A folding quadcopter needs an arm that swings by hand on an upright 3.97 mm pin and carries a rotor 166 mm out, which lifts with 70 N. With x outward from the pin and z up from mid-bay, it straddles a knuckle of 7.4 radius, 9.8 high with washers, between plates 20 apart. A motor seat, slotted 8.1 wide and 0.5 deep, has its underside at z = 27 and M3 screws at x = 161 and 171. On one face a leg turns on a 4 mm shoulder screw at (141, 18), its stop pin swinging 90° at 5.5 radius, and a catch 6.2 high slides about an M3 screw at (166, 19.4). A 3.97 mm lock bolt slides along z = -2, its 2.6 mm knob neck leaving the other face at x = 16.6. Three 1.8 mm leads run from motor to hinge. Folded, the outer end passes over screw heads at z = 13.4. Yearly need: 1,000.

The arm must be a beam, a hinge, a lock housing and a cable duct at once. I mill it from 7075-T6, from both faces, at 8 mm thick.

The root is 18 mm deep, which leaves 1 mm to each plate. Its fork opens 10 mm, with a lead-in, and leaves two 4 mm lugs. Bending of 70 N x 0.166 m = 11.6 N m puts 830 N on each, or 52 MPa on average beside the pin.

From there the arm climbs to a shelf whose underside is at z = 15, above the screw heads. Eight windows lighten it. The seven ribs between them are 2.3 mm thick and stand alternately on either face, so 3.4 mm stays free between the two rows and the leads weave through. Near the motor they lie in a groove, with a deeper well for the middle one.

A blind 4 mm bore holds bolt and spring. Shallow pockets guide the catch and the leg's stop pin.

The part in build123d (millimetres):

```python
"""Arm A."""

import functools
import math
from build123d import *

def cos(a):
    return math.cos(math.radians(a))


def sin(a):
    return math.sin(math.radians(a))


def polar(r, a, about=(0, 0)):
    return (about[0] + r * cos(a), about[1] + r * sin(a))


ARM_L = 166
M3_DRILL, DRILL_POINT = 2.5, 0.3  # the point is 0.3 d long
ARM_T, ROOT_H = 8, 18
TOP_KINK, BOTTOM_KINK, KINK_R, SHELF_X = 40, 33, 60, 148
SHELF_TOP, SHELF_BOTTOM = 27.5, 15
CHIN_X, TIP_X, TIP_Z = 179.5, 189, 23.5
EYE, EYE_D = (183, 23.5), 4
SHELF_POCKET_L, SHELF_POCKET_H, SHELF_POCKET_Z, SHELF_POCKET_DEPTH = 13, 4.4, 18.8, 1.2
CHORD, LADDER_FROM, LADDER_TO = 2.5, 31.5, 133
RIB_FIRST, RIB_PITCH, RIB_COUNT, RIB_W, RIB_T, RIB_LEAN, POCKET_R = 38.5, 13.8, 7, 5, 2.3, 7, 1.6
FORK_H, FORK_X, PIVOT_D = 10, 8, 4
FORK_LEAD_IN, FORK_LEAD_IN_L = 0.6, 1.5
CHANNEL_FROM, CHANNEL_DEPTH, RAMP_X, RAMP_DEPTH, LOFT_Z = 12.5, 1.2, 29, 2.6, 1  # the wire channel in the root, and the floor of the deep pocket above it
ROOT_SLOT_X, ROOT_SLOT_L, ROOT_HOLE_X, TIE_HOLE_X, ROOT_HOLE_D, ROOT_HOLE_Z = 12.8, 4.6, 17.5, 25, 3, 3
ROOT_FIELD_FROM, ROOT_FIELD_TO, ROOT_FIELD_DEPTH = 10, 29, 0.6  # the root's outer face is sunk between the chords
GROOVE_W, GROOVE_DEPTH, GROOVE_R, GROOVE_RISE_X, GROOVE_FROM = 6, 2.1, 6.5, 154.4, 129  # for the motor leads
WELL_W = 3.4
WELL_DEPTH = 3.8
WELL_FROM = 143.5
SEAT_SCREW_X = 5
SEAT_TAP_DEPTH = 7.5
BOLT_D = 4
BOLT_Z = -2
BOLT_TRAVEL = 3
BOLT_RESERVE = 0.3
BOLT_BORE_X = 28
KNOB_X = 16.6
KNOB_NECK_D = 2.6
KNOB_SLOT_W = 2.8
LEG_PIVOT = (141, 18)
LEG_T = 3
LEG_FOLD = 90
LEG_WASHER_T = 0.5
WAVE_GAP = 0.7
SHOULDER_D = 4
SHOULDER_L = 5
SHOULDER_SINK = SHOULDER_L - LEG_WASHER_T - LEG_T - WAVE_GAP
STOP_PIN_D = 3
STOP_PIN_R = 5.5
STOP_PIN_ANGLE = 135
STOP_GROOVE_W = 3.4
STOP_GROOVE_DEPTH = 2
CATCH_Z, CATCH_H, CATCH_NOSE, CATCH_TAIL, CATCH_TRAVEL, CATCH_PLAY = 19.4, 6.2, -14.6, 6.8, 4, 0.1
CATCH_SCREW = (ARM_L, CATCH_Z)
DOWN = (Align.CENTER, Align.CENTER, Align.MAX)


def belt(discs):
    """The face inside a belt that runs anticlockwise round discs (x, y, r); r < 0 is a hollow, r = 0 a corner."""
    runs = []
    for (x0, y0, r0), (x1, y1, r1) in zip(discs, discs[1:] + discs[:1]):
        way = math.degrees(math.atan2(y1 - y0, x1 - x0) - math.asin((r1 - r0) / math.hypot(x1 - x0, y1 - y0)))
        runs.append((polar(r0, way - 90, (x0, y0)), polar(r1, way - 90, (x1, y1)), way))
    edges = []
    for (x, y, r), (_, arrives, before), (leaves, ends, after) in zip(discs, runs[-1:] + runs, runs):
        turn = (after - before) % 360 - 360 * (r < 0)
        if r:
            edges.append(Edge.make_three_point_arc(arrives, polar(r, before + turn / 2 - 90, (x, y)), leaves))
        edges.append(Edge.make_line(leaves, ends))
    return Face(Wire(edges))


def rounded(corners):
    """The face of an anticlockwise polygon whose corners (x, y, r) are rounded."""
    discs = []
    for a, (x, y, r), b in zip(corners[-1:] + corners, corners, corners[1:] + corners[:1]):
        before, after = math.degrees(math.atan2(y - a[1], x - a[0])), math.degrees(math.atan2(b[1] - y, b[0] - x))
        turn = (after - before + 180) % 360 - 180
        r = math.copysign(r, turn)
        discs.append((*polar(r / cos(turn / 2), before + turn / 2 + 90, (x, y)), r))
    return belt(discs)


def drilled(d, depth, at, along):
    """A blind hole with its drill point."""
    hole = Solid.revolve(Plane.XZ * Face(Wire.make_polygon([(0, 0), (d / 2, 0), (d / 2, depth), (0, depth + DRILL_POINT * d)])), 360, Axis.Z)
    return Plane(at, z_dir=along) * hole


def top_line(x):
    return ROOT_H / 2 + (x - TOP_KINK) * (SHELF_TOP - ROOT_H / 2) / (SHELF_X - TOP_KINK)


def bottom_line(x):
    return -ROOT_H / 2 + (x - BOTTOM_KINK) * (SHELF_BOTTOM + ROOT_H / 2) / (SHELF_X - BOTTOM_KINK)


RISE = math.degrees(math.atan2(SHELF_BOTTOM + ROOT_H / 2, SHELF_X - BOTTOM_KINK))
RIBS = [RIB_FIRST + k * RIB_PITCH for k in range(RIB_COUNT)]
ROOT_HOLES = [(ROOT_HOLE_X, ROOT_HOLE_Z), (TIE_HOLE_X, ROOT_HOLE_Z)]


def arm_outline():
    root, fork = -ARM_T / 2, FORK_H / 2
    mouth = [(root, fork + FORK_LEAD_IN, 0), (root + FORK_LEAD_IN_L, fork, 0), (FORK_X, fork, POCKET_R)]
    return rounded([(root, -ROOT_H / 2, 0), (BOTTOM_KINK, -ROOT_H / 2, KINK_R), (SHELF_X, SHELF_BOTTOM, 20), (CHIN_X, SHELF_BOTTOM, 3), (TIP_X, TIP_Z, 2), (TIP_X - 1.5, SHELF_TOP, 2),
                    (SHELF_X, SHELF_TOP, 0), (TOP_KINK, ROOT_H / 2, KINK_R), (root, ROOT_H / 2, 0), *mouth, *[(x, -z, r) for x, z, r in mouth[::-1]]])


def ladder_pockets(ribs):
    """The pockets of one face of the arm, between that face's ribs."""
    ends = [LADDER_FROM, *[x + side * RIB_W / 2 for x in ribs for side in (-1, 1)], LADDER_TO]
    lean = (ROOT_H / 2 - CHORD - 1) * sin(RIB_LEAN)
    floor, roof = lambda x: (x + lean, bottom_line(x + lean) + CHORD, POCKET_R), lambda x: (x - lean, top_line(x - lean) - CHORD, POCKET_R)
    return [rounded([floor(a), floor(b), roof(b), roof(a)]) for a, b in zip(ends[::2], ends[1::2])]


def lead_groove(width, begin):
    """In the arm's outer face: along the lower chord, then up to the seat."""
    height = lambda x: bottom_line(x) + CHORD + GROOVE_W / 2 + 0.3
    start, corner, end = (begin, height(begin)), (GROOVE_RISE_X, height(GROOVE_RISE_X)), (GROOVE_RISE_X, SHELF_TOP + GROOVE_W)
    half, mitre = width / 2, width / 2 / cos(45 - RISE / 2)
    return rounded([(*polar(half, RISE - 90, start), POCKET_R), (*polar(mitre, RISE / 2 - 45, corner), GROOVE_R + half), (end[0] + half, end[1], 0), (end[0] - half, end[1], 0),
                    (*polar(-mitre, RISE / 2 - 45, corner), GROOVE_R - half), (*polar(half, RISE + 90, start), POCKET_R)])


def stop_groove():
    """The leg's stop pin runs here; it meets the groove's end when the leg is folded."""
    slack = math.degrees((STOP_GROOVE_W - STOP_PIN_D) / 2 / STOP_PIN_R)
    with BuildSketch() as groove:
        SlotArc(CenterArc(LEG_PIVOT, STOP_PIN_R, STOP_PIN_ANGLE - LEG_FOLD + slack, LEG_FOLD, mode=Mode.PRIVATE), STOP_GROOVE_W)
    return groove.face()


def arm_pockets():
    """(outline, depth) of what is milled in the inner face, which carries the leg, and in the outer face."""
    deep, fork, chord = ARM_T - RIB_T, FORK_H / 2, ROOT_H / 2 - CHORD
    band = lambda x0, x1, z0, z1=fork: rounded([(x0, z0, POCKET_R), (x1, z0, POCKET_R), (x1, z1, POCKET_R), (x0, z1, POCKET_R)])
    slot = lambda x0, x1, z, w: belt([(x0, z, w / 2), (x1, z, w / 2)])
    shelf = slot(ARM_L - (SHELF_POCKET_L - SHELF_POCKET_H) / 2, ARM_L + (SHELF_POCKET_L - SHELF_POCKET_H) / 2, SHELF_POCKET_Z, SHELF_POCKET_H)
    guide = Pos(*CATCH_SCREW) * rounded([(x, z * (CATCH_H + CATCH_PLAY) / 2, POCKET_R) for x, z in ((CATCH_NOSE - 1.5, 1), (CATCH_NOSE - 1.5, -1), (CATCH_TAIL + CATCH_TRAVEL + 0.5, -1), (CATCH_TAIL + CATCH_TRAVEL + 0.5, 1))])
    slack, oval = (KNOB_SLOT_W - KNOB_NECK_D) / 2, (ROOT_SLOT_L - ROOT_HOLE_D) / 2
    inner = {"ladder": [(p, deep) for p in ladder_pockets(RIBS[::2])], "wire channel": [(band(CHANNEL_FROM, LADDER_FROM + 3.5, -fork), CHANNEL_DEPTH), (band(RAMP_X, LADDER_FROM + 3.5, -fork), RAMP_DEPTH)],
             "root pocket": [(band(ROOT_SLOT_X - ROOT_SLOT_L / 2, LADDER_FROM + 2.5, LOFT_Z, chord), deep)], "guide of the catch": [(guide, SHELF_POCKET_DEPTH)], "stop groove": [(stop_groove(), STOP_GROOVE_DEPTH)]}
    outer = {"ladder": [(p, deep) for p in ladder_pockets(RIBS[1::2])], "lead groove": [(lead_groove(GROOVE_W, GROOVE_FROM), GROOVE_DEPTH), (lead_groove(WELL_W, WELL_FROM), WELL_DEPTH)], "shelf pocket": [(shelf, SHELF_POCKET_DEPTH)],
             "root field": [(band(ROOT_FIELD_FROM, ROOT_FIELD_TO, -chord, chord), ROOT_FIELD_DEPTH)], "root slot": [(slot(ROOT_SLOT_X - oval, ROOT_SLOT_X + oval, ROOT_HOLE_Z, ROOT_HOLE_D), RIB_T + 0.2)],
             "knob slot": [(slot(KNOB_X - BOLT_RESERVE, KNOB_X + BOLT_TRAVEL - slack, BOLT_Z, KNOB_SLOT_W), ARM_T / 2)]}
    return inner, outer


@functools.cache
def make_arm(hand):
    """hand = 1 has its inner face at +y, and folds anticlockwise; -1 is its mirror image."""
    inner, outer = arm_pockets()
    across = (90, 0, 0)
    with BuildPart() as arm:
        extrude(Plane.XZ * arm_outline(), ARM_T / 2, both=True)
        with BuildSketch():  # the lugs end round
            Rectangle(ARM_T, ARM_T + 2, align=(Align.MAX, Align.CENTER))
            Circle(ARM_T / 2, mode=Mode.SUBTRACT)
        extrude(amount=ROOT_H, both=True, mode=Mode.SUBTRACT)
        for side, pockets in ((1, inner), (-1, outer)):
            for outline, depth in (p for group in pockets.values() for p in group):
                extrude(Plane.XZ.offset(-side * ARM_T / 2) * outline, depth, dir=(0, -side, 0), mode=Mode.SUBTRACT)
        Cylinder(PIVOT_D / 2, ROOT_H, mode=Mode.SUBTRACT)
        add(drilled(BOLT_D, BOLT_BORE_X - FORK_X + 1, (FORK_X - 1, 0, BOLT_Z), (1, 0, 0)), mode=Mode.SUBTRACT)
        for (x, z), d in ((EYE, EYE_D), *[(at, ROOT_HOLE_D) for at in ROOT_HOLES], (LEG_PIVOT, 3), (CATCH_SCREW, 3)):  # the last two are tapped M3
            with Locations((x, 0, z)):
                Cylinder(d / 2, ARM_T, rotation=across, mode=Mode.SUBTRACT)
        with Locations((LEG_PIVOT[0], ARM_T / 2, LEG_PIVOT[1])):
            Cylinder(SHOULDER_D / 2, 2 * SHOULDER_SINK, rotation=across, mode=Mode.SUBTRACT)
        for x in (ARM_L - SEAT_SCREW_X, ARM_L + SEAT_SCREW_X):  # tapped M3 for the seat
            add(drilled(M3_DRILL, SEAT_TAP_DEPTH + 1.5, (x, 0, SHELF_TOP), (0, 0, -1)), mode=Mode.SUBTRACT)
            with Locations((x, 0, SHELF_TOP)):
                Cylinder(3 / 2, SEAT_TAP_DEPTH, align=DOWN, mode=Mode.SUBTRACT)
        if hand < 0:
            mirror(about=Plane.XZ, mode=Mode.REPLACE)
    return arm.part


result = make_arm(1)
```
